The last gear before the reducer that spins a robot's tool flange. Everything around it is already fixed:

- It sits on the reducer's hollow input sleeve, 30 mm in diameter, with a key 4 mm wide, 1.5 mm proud and 9 mm long. The sleeve is 0.04 mm oversize for a warm fit.
- A pinion of module 1.5 with 38 teeth and a 12 mm face drives it at a centre distance of 75 mm.
- The gear room is a 100 mm bore around the sleeve. The gear enters through this bore with the reducer. Between the room's roof and the reducer there are 14 mm.

Torque at the sleeve peaks at about 23 N m and reverses often; speed is up to 1,260 rpm, in grease. We make 40 robots a year.

Only 14 mm of height is free, so there is no room for a hub. The wheel is a plain disc with a 10 mm face and 2 mm of air above and below.

The centre distance gives 62 teeth. Its tip circle is 96 mm, which passes the 100 mm bore with 2 mm all round.

The tooth force is 23 / 0.0465 = 495 N, roughly 80 MPa at the root. The key is the harder-worked spot: 23 / 0.015 = 1.5 kN on 9 × 1.5 mm is about 114 MPa. Steel bears that, and the keyway is cut right through so the whole key is used.

The bore is a true 30 mm. The wheel is warmed and slipped over the oversize sleeve, and its grip then holds it lengthwise without a ring or screw. Reversing load wears soft flanks, so it is hobbed in 16MnCr5 and hardened.

CAD program (build123d, mm):

```python
"""Hand wheel."""

import math
from functools import cache
from types import SimpleNamespace as Sizes
from build123d import *

def polar(r, angle):
    return (r * math.cos(math.radians(angle)), r * math.sin(math.radians(angle)))


def row(first, pitch, count):
    return [first + pitch * k for k in range(count)]


CENTRE = [(0, 0)]


def spur(m, z, face, bore, key, hub=None, tight=0.0, screw=0):
    """Module, teeth, face width, bore, key (width, height over the bore), hub (diameter, length); how far the bore is under size, or the set screw in the hub."""
    return Sizes(m=m, z=z, face=face, bore=bore, key=key, hub=hub, tight=tight, screw=screw, screw_z=face + hub[1] - 8 if screw else None)


HAND_WHEEL = spur(1.5, 62, 10, 30, (4, 1.5))
BACKLASH = 0.12
FOOTED = (Align.CENTER, Align.CENTER, Align.MIN)
ADD = Mode.ADD
CUT = Mode.SUBTRACT


def point(axis, level, u=0.0, v=0.0):
    return Vector({"X": (level, u, v), "Y": (u, level, v), "Z": (u, v, level)}[axis])


def facing(axis, level, u=0.0, v=0.0, way=1, turn=0.0):
    """The place whose z points along the axis (or against it), and whose x is turned from u toward v."""
    return Plane(point(axis, level, u, v), x_dir=point(axis, 0, *polar(1, turn)), z_dir=point(axis, way)).location


def places(axis, level, spots, way=1, frame=Location()):
    return [frame * facing(axis, level, u, v, way) for u, v in spots]


def block(x0, x1, y0, y1, z0, z1, mode=ADD):
    with Locations(((x0 + x1) / 2, (y0 + y1) / 2, (z0 + z1) / 2)):
        Box(abs(x1 - x0), abs(y1 - y0), abs(z1 - z0), mode=mode)


def barrel(axis, d, a, b, at=CENTRE, mode=ADD):
    with Locations(*places(axis, min(a, b), at)):
        Cylinder(d / 2, abs(b - a), align=FOOTED, mode=mode)


def bore(axis, d, a, b, at=CENTRE):
    barrel(axis, d, a, b, at, CUT)


def prism(axis, outline, a, b, mode=ADD, taper=0.0):
    """Extrudes an outline from level a to level b."""
    plane = {"X": Plane.YZ.offset(a), "Y": Plane.XZ.offset(-a), "Z": Plane.XY.offset(a)}[axis]
    extrude(outline.moved(plane.location), amount=abs(b - a), dir=point(axis, b - a), taper=taper, mode=mode)


def gear_outline(g):
    """Involute teeth of 20 degrees with rounded roots; a tooth is centred on +x."""
    r, angle = g.m * g.z / 2, math.radians(20)
    base, root, tip = r * math.cos(angle), r - 1.25 * g.m, r + g.m
    involute = lambda radius: math.tan(a := math.acos(min(1, base / radius))) - a
    half = lambda radius: math.degrees((math.pi * g.m - 2 * BACKLASH) / (4 * r) + involute(r) - involute(radius))
    start, edges = max(base, root + 0.38 * g.m), []
    for middle in row(0, 360 / g.z, g.z):
        for side, at in ((-1, middle), (1, middle)):
            edges.append(Edge.make_three_point_arc(*(polar(q, at + side * half(q)) for q in (start, (start + tip) / 2, tip))))
        edges.append(Edge.make_line(polar(tip, middle - half(tip)), polar(tip, middle + half(tip))))
        edges.append(Edge.make_three_point_arc(polar(start, middle + half(start)), polar(root, middle + 180 / g.z), polar(start, middle + 360 / g.z - half(start))))
    return Sketch([Face(Wire(edges))])


def keyway_in(d, key, a, b):
    block(0, d / 2 + key[1] + 0.3, -key[0] / 2, key[0] / 2, a, b, CUT)


def gear_length(g):
    return g.face + (g.hub[1] if g.hub else 0)


@cache
def gear_teeth(m, z):
    return gear_outline(Sizes(m=m, z=z))


g = HAND_WHEEL

with BuildPart() as part:
    prism("Z", gear_teeth(g.m, g.z), 0, g.face)
    if g.hub:
        barrel("Z", g.hub[0], g.face, gear_length(g))
    bore("Z", g.bore - g.tight, 0, gear_length(g))
    if g.screw:
        bore("Y", g.screw, 0, g.hub[0], [(0, g.screw_z)])
    keyway_in(g.bore, g.key, 0, gear_length(g))

result = part.part
```
